These sheets, stacked 56 mm high, form the core of a servo motor's stator, and 1.6 million are needed a year. Each is centred on the shaft axis and is gripped in a housing bore of 65 mm at up to 110 °C. Inside it an eight-pole magnet rotor 39 mm across turns at up to 6,000 rpm, which makes 400 Hz in the iron. Twelve teeth each carry 54 turns of 0.56 mm wire, laid by a nozzle 2 mm wide, and an end cap located by a 1.1 mm peg at 30.2 mm radius behind the tooth. The core delivers 11.7 Nm at peak.

At 400 Hz thick iron would heat up, so the sheet is 0.35 mm M270-35A with varnish on both faces, stamped in a progressive die. The 40 mm bore leaves 0.5 mm round the rotor. The teeth are 5.4 mm wide, and their shoes leave slot mouths of 2.6 mm.

A nozzle working in a closed ring would need a lane that copper could fill. The die therefore cuts the ring into twelve segments and leaves eleven outer straps 0.35 mm thick as hinges, so the stack unrolls with the shoes about 8 mm apart. Bending a strap 30° over 2.4 mm strains it 0.175 × 0.52 / 2.4 = 4%, which annealed sheet takes. The twelfth joint has a vee that locates the ring as it closes, and a 0.2 mm flat keeps its burr off the housing.

The outside is 65.08 mm for the shrink fit. The 1.2 mm peg holes lie behind the tooth roots, where there is little flux.

The model, in CadQuery:

```python
"""Stator lamination. Twelve segments in a chain, stamped closed. The bonded stack unrolls on its eleven hinges until the teeth stand parallel for winding:
the shoes are then 8 apart and the coils 3, for a nozzle of 2. Each strap is strained 4% as it opens, and again as it closes."""

from math import cos, degrees, radians, sin, tan
import cadquery as cq

FRAME = 72
HALF = FRAME / 2
TEETH = 12
STATOR_D = 65
STATOR_BORE = 40
SHRINK = 0.08  # goes in at 160 C; a sixth of it is left with housing and core at 110 C, and holds about 40 Nm
STATOR_SHEET = 0.35
TOOTH_W, TIP_Y, YOKE_Y, SLOT_MOUTH, SLOT_R = 5.4, 21, 29.1, 2.6, 0.4
HINGE_T, HINGE_L, HINGE_HOOK, JOINT_V = 0.35, 2.4, 0.15, 0.5  # the strap that links two segments, the hook that turns the cut away from it, and the vee of the joint that closes the ring
RIM_FLAT = 0.2  # over the closing joint: keeps its burr off the housing, and marks it for stacking
JOINT_GAP = 0.02  # the joints are cut without scrap, so their faces touch; they are drawn this far apart
PEG_HOLE_D = 1.2
PEG_Y = 30.2
TOOTH_PITCH = 360 / TEETH
TOOTH_TURNS = [TOOTH_PITCH * k for k in range(TEETH)]  # degrees from the tooth on the y axis; the closing joint lies beside that tooth


def turned(x, y, angle):
    a = radians(angle)
    return x * cos(a) - y * sin(a), x * sin(a) + y * cos(a)


def slope(length, angle):
    return abs(length) * tan(radians(angle))


def rounded(corners):
    """A polygon through (x, y, corner radius), as thick as the sheet."""
    body = cq.Workplane("XY").polyline([corner[:2] for corner in corners]).close().extrude(STATOR_SHEET)
    for x, y, r in corners:
        body = body.edges(cq.selectors.NearestToPointSelector((x, y, STATOR_SHEET / 2))).fillet(r)
    return body


def slot_corners():
    """One slot with its mouth, about the y axis: (x, y, corner radius)."""
    lean = TOOTH_PITCH / 2
    root, tip = turned(-TOOTH_W / 2, YOKE_Y, -lean), turned(-TOOTH_W / 2, TIP_Y, -lean)
    lip = (SLOT_MOUTH / 2, tip[1] + slope(tip[0] - SLOT_MOUTH / 2, lean))
    side = [(SLOT_MOUTH / 2, STATOR_BORE / 2 - 1.5, 0.3), (*lip, 0.3), (*tip, SLOT_R), (*root, SLOT_R)]
    return [*side, (0, YOKE_Y / cos(radians(lean)), 0.5), *[(-x, y, r) for x, y, r in side[::-1]]]


def yoke_joint(closing):
    """The cut behind one slot, about the y axis: up to the hinge and along under its strap, or with a vee right through the rim."""
    start, rim = YOKE_Y + 0.8, (STATOR_D + SHRINK) / 2
    middle, strap = (start + rim) / 2, rim - HINGE_T
    if closing:
        return [(0, start), (0, middle - JOINT_V), (JOINT_V, middle), (0, middle + JOINT_V), (0, rim)]
    x, y = turned(0, strap, -degrees(HINGE_L / strap))
    return [(0, start), (0, strap), (x, y), (x + HINGE_HOOK, y - HINGE_HOOK)]


def joint_gap(closing):
    return cq.Workplane("XY").polyline(yoke_joint(closing)).offset2D(JOINT_GAP / 2, "intersection").extrude(STATOR_SHEET)


# The strip is fully annealed electrical steel to EN 10106, sold with insulating varnish on both faces
sheet = (
    cq.Workplane("XY")
    .circle((STATOR_D + SHRINK) / 2)
    .circle(STATOR_BORE / 2)
    .polarArray(PEG_Y, 0, 360, TEETH)
    .circle(PEG_HOLE_D / 2)
    .extrude(STATOR_SHEET)
)
slot = rounded(slot_corners())
for turn in TOOTH_TURNS:
    angle = turn - TOOTH_PITCH / 2
    sheet = sheet.cut(slot.rotate((0, 0, 0), (0, 0, 1), angle))
    sheet = sheet.cut(joint_gap(turn == 0).rotate((0, 0, 0), (0, 0, 1), angle))
rim_flat = (
    cq.Workplane("XY")
    .box(1, HALF, STATOR_SHEET, centered=(False, True, False))
    .translate(((STATOR_D + SHRINK) / 2 - RIM_FLAT, 0, 0))
    .rotate((0, 0, 0), (0, 0, 1), 90 - TOOTH_PITCH / 2)
)
sheet = sheet.cut(rim_flat)

result = sheet
```
